The torso of a waitress-shaped robot: a visible shell over a steel mast that carries arms and trays. It bears only itself, the head, the screen and two buttons. Datum: floor, robot centre, front −y.

- Waist: stands on a plate at z = 1,010 with four M4 screws from below at (±72, ±16). Continues the skirt's oval, 180 mm wide, y = −70 to 72.
- It goes on over a yoke 110 mm wide, already on the mast.
- Shoulders: 50 mm round flanges pass out at y = 49, z = 1,243 to arms whose flats lie at x = ±139.
- Neck: 25 mm tube at y = 76; the head stands at z = 1,372 on an oval 78 mm wide.
- Back: screen 190 × 130 mm at y = 118, z = 1,215, M4 at 170 × 100 mm, leads plugged in behind it by hand. Stop and power buttons, 22 mm, at z = 1,098 and 1,048.

The mast may stand 2 mm off. 200 a year.

A closed, double-curved body at 200 a year suits rotomoulding: one piece, no halves to join, a cheap tool. The wall is 4 mm nylon, painted white.

The shell is held at the waist only, so that neither the mast's error nor moulding shrinkage strains it. Its shoulder flats stop at x = ±136, 3 mm short of the arms. A gap of 2 mm would be too little: a mast 2 mm off sideways closes it, and the moulding's own spread, some 0.5% or 0.7 mm on 136 mm, then presses the shell against an arm. Together they take 2.7 mm. The shoulder holes are 57 mm and the neck hole 32 mm, which leaves 3.5 mm all round.

The waist opening is 119 mm across, enough to pass the yoke, and leaves a floor for the four screw inserts. A second 119 mm opening in the back lets a hand reach the plugs; the screen hides it.

Screen and buttons need flat seats on a curved back. One flat lies at y = 118, and below it another slopes 20° inward, following the small of the back. A band raised 2 mm runs round each flank.

The part in FreeCAD (millimetres):

```python
"""Torso."""

import math
import FreeCAD as App
import Part
from FreeCAD import Vector

SIDES = (1, -1)  # left, right
WAIST = 1010
JAW = 1372
SEAM_Y = -15  # the waist oval is widest here, like the skirt's
TORSO_WALL = 4
TORSO = [
    (995, 89, -73, 67, -19, 2, 2), (WAIST, 90, -70, 72, SEAM_Y, 2, 2), (1045, 97, -65, 90, -2, 2.1, 2.3), (1092, 113, -62, 113, 16, 2.3, 2.7),
    (1143, 127, -65, 131, 32, 2.6, 3.2), (1190, 137, -73, 136, 42, 2.9, 3.4), (1220, 144, -72, 136, 46, 2.9, 3.4), (1245, 150, -55, 135, 50, 2.7, 3.3),
    (1268, 148, -28, 132, 54, 2.4, 3), (1288, 130, 2, 126, 60, 2.2, 2.5), (1308, 88, 24, 119, 69, 2, 2), (1328, 52, 36, 115, 75, 2, 2),
    (1350, 41, 40, 113, 76, 2, 2), (JAW, 39, 39, 112, 76, 2, 2), (1385, 42, 36, 114, 76, 2, 2)]
SHOULDER_X, SHOULDER_Y, SHOULDER_Z = 139, 49, 1243  # middle of the arm's flat, which faces the torso
SHOULDER_GAP, TORSO_FLOAT = 3, 3.5  # the torso is fast at the waist only: its play to the arms' flats, and round shoulders and neck tube
BACK_Y, SMALL_OF_BACK, BACK_SLANT = 118, 1135, 20  # flats for the screen and, below it, the buttons
BAND_PROUD, BAND_BEVEL = 2, 30  # a moulded band rises round each flank
BAND = [(-7, 1076), (9, 1084), (35, 1092), (74, 1109), (94, 1114), (93, 1086), (62, 1064), (22, 1049), (0, 1057)]  # its edge, seen from the front quarter
WAIST_BORE, WAIST_BORE_Y, BACK_BORE = 119, 1, 119  # openings in the torso
STOP_Z = 1098
POWER_Z = 1048
SCREEN_Z = 1215
SCREEN_PITCH = (170, 100)
WAIST_PITCH = (144, 32)
NECK_Y = 76
NECK_D = 25
SHOULDER_D = 50
SHOULDER_AT = {s: App.Placement(Vector(s * SHOULDER_X, SHOULDER_Y, SHOULDER_Z), App.Rotation(Vector(0, 1, 0), s * 90)) for s in SIDES}
SCREEN_AT = App.Placement(Vector(0, BACK_Y, SCREEN_Z), App.Rotation(Vector(-1, 0, 0), Vector(0, 0, 1), Vector(0, 1, 0), "ZXY"))
SMALL_FLAT = App.Placement(Vector(0, BACK_Y, SMALL_OF_BACK), SCREEN_AT.Rotation * App.Rotation(Vector(1, 0, 0), BACK_SLANT))


def pos(x, y, z=0):
    return App.Placement(Vector(x, y, z), App.Rotation())


STOP_AT, POWER_AT = (SMALL_FLAT * pos(0, (z - SMALL_OF_BACK) / math.cos(math.radians(BACK_SLANT))) for z in (STOP_Z, POWER_Z))


def corners(pitch, middle=(0, 0)):
    return [(middle[0] + i * pitch[0] / 2, middle[1] + j * pitch[1] / 2) for j in (-1, 1) for i in SIDES]


WAIST_SCREWS = corners(WAIST_PITCH)


def smoothed(rows, count):
    """Rows at even steps on smooth curves through the given ones."""
    steps = [max(math.dist(a[:2], b[:2]), math.dist(a[2:4], b[2:4]), abs(a[4] - b[4])) for a, b in zip(rows, rows[1:])]
    rates = [[(v - u) / h for u, v in zip(a, b)] for a, b, h in zip(rows, rows[1:], steps)]
    slopes = [rates[0], *([(p * j + q * h) / (h + j) * (p != 0 != q) for p, q in zip(a, b)] for a, b, h, j in zip(rates, rates[1:], steps, steps[1:])), rates[-1]]
    out = []
    for i in range(count):
        s, k = i * sum(steps) / (count - 1), 0
        while k < len(steps) - 1 and s > steps[k]:
            s, k = s - steps[k], k + 1
        t, h = s / steps[k], steps[k]
        out.append([(1 + 2 * t) * (1 - t) ** 2 * a + t * (1 - t) ** 2 * h * p + t * t * (3 - 2 * t) * b + t * t * (t - 1) * h * q for a, b, p, q in zip(rows[k], rows[k + 1], slopes[k], slopes[k + 1])])
    return out


def ring(middle, front, back, left, right, full_front, full_back, count=24):
    """Points round a section, from the back: its front and back points, and its half widths at the middle."""
    points = []
    for k in range(count):
        c, s = math.cos(2 * math.pi * k / count), -math.sin(2 * math.pi * k / count)
        n = full_back if c > 0 else full_front
        r = (abs(c) ** n + abs(s) ** n) ** (-1 / n)
        points.append(middle + ((back if c > 0 else front) - middle) * (abs(c) * r) + Vector((left if s > 0 else right) * s * r, 0, 0))
    return points


def upright_rings(rows, count):
    return [ring(Vector(0, mid, z), Vector(0, front, z), Vector(0, back, z), half, half, nf, nb) for z, half, front, back, mid, nf, nb in smoothed(rows, count)]


def closed_wire(points):
    """A smooth closed wire through the points, at even parameters."""
    curve = Part.BSplineCurve()
    curve.interpolate(Points=points, PeriodicFlag=True, Parameters=[float(k) for k in range(len(points) + 1)])
    return Part.Wire([curve.toShape()])


def skin(rings, depth):
    """The loft through the rings, or the surface that lies so deep under it."""
    sunk = []
    for i, points in enumerate(rings):
        below, above = rings[max(i - 1, 0)], rings[min(i + 1, len(rings) - 1)]
        moved = [p - (points[(k + 1) % len(points)] - points[k - 1]).cross(above[k] - below[k]).normalize() * depth for k, p in enumerate(points)]
        if i in (0, len(rings) - 1):  # the ends stay flat
            way = (points[0] - points[8]).cross(points[0] - points[16]).normalize()
            level = sum(p.dot(way) for p in moved) / len(moved)
            moved = [p + way * (level - p.dot(way)) for p in moved]
        sunk.append(closed_wire(moved))
    return Part.makeLoft(sunk, True, False, False, 8)


def torso_loft(depth=0):
    return skin(upright_rings(TORSO, 36), depth)


def met(face, start, way):
    """The first point and normal that a ray meets on the face."""
    hits = [Vector(p.X, p.Y, p.Z) for p in Part.Line(start, start + way).intersectCS(face.Surface)[0]]
    point = min(hits, key=lambda hit: (hit - start).dot(way))
    return point, face.normalAt(*face.Surface.parameter(point))


def band_body(depth=0, count=48):
    """The left flank's band with its bevelled edge, or the room so deep under it."""
    across, view, bevel = Vector(1, 1, 0).normalize(), Vector(1, -1, 0).normalize(), math.radians(BAND_BEVEL)
    curve = Part.BSplineCurve()
    curve.interpolate(Points=[across * x + Vector(0, 0, z) + view * 300 for x, z in BAND], PeriodicFlag=True)
    edge = curve.toShape()
    side = max(torso_loft().Faces, key=lambda f: f.Area)
    starts = [edge.valueAt(edge.getParameterByLength(edge.Length * k / count)) for k in range(count)]
    points, normals = zip(*(met(side, start, view * -1) for start in starts))
    rims = []
    for rise in (-1, BAND_PROUD + 1):
        inset = rise / math.tan(bevel) + depth * math.tan(bevel / 2)
        rim = [p + n * (rise - depth) + (points[(k + 1) % count] - points[k - 1]).cross(n).normalize() * inset for k, (p, n) in enumerate(zip(points, normals))]
        rims.append(closed_wire(rim))
    middle = sum(points, Vector()) * (1 / count)
    cone = Part.makeLoft([Part.Vertex(middle - view * 40), *rims, Part.Vertex(middle + view * 200)], True, True)
    return cone.common(torso_loft(depth - BAND_PROUD))


def torso_body(depth=0):
    """The torso with its bands and flats, or the room so deep under them."""
    half, band = SHOULDER_X - SHOULDER_GAP - depth, band_body(depth)
    body = torso_loft(depth).fuse([band, band.mirror(Vector(0, 0, 0), Vector(1, 0, 0))])
    body = body.common(Part.makeBox(2 * half, 300, JAW - WAIST - 2 * depth, Vector(-half, BACK_Y - depth - 300, WAIST + depth)))
    return body.cut(Part.makeBox(400, 400, 100, Vector(-200, -200, -depth)).transformed(SMALL_FLAT.toMatrix()))


DOWN = App.Rotation(Vector(1, 0, 0), 180)
TORSO_HOLES = [
    (App.Placement(Vector(0, WAIST_BORE_Y, WAIST), DOWN), WAIST_BORE), *((App.Placement(Vector(*p, WAIST), DOWN), 5) for p in WAIST_SCREWS),
    (pos(0, NECK_Y, JAW), NECK_D + 2 * TORSO_FLOAT), *((p * pos(0, 0, -SHOULDER_GAP), SHOULDER_D + 2 * TORSO_FLOAT) for p in SHOULDER_AT.values()),
    (SCREEN_AT, BACK_BORE), *((SCREEN_AT * pos(*p), 5) for p in corners(SCREEN_PITCH)), (STOP_AT, 22.3), (POWER_AT, 22.2)]
HOLE_DEEP = 9


def open_up(body, holes, depth=HOLE_DEEP):
    return body.cut([Part.makeCylinder(d / 2, depth + 4, Vector(0, 0, -depth)).transformed(place.toMatrix()) for place, d in holes])


shell = torso_body().cut(torso_body(TORSO_WALL))

result = open_up(shell, TORSO_HOLES)
Part.show(result)
```
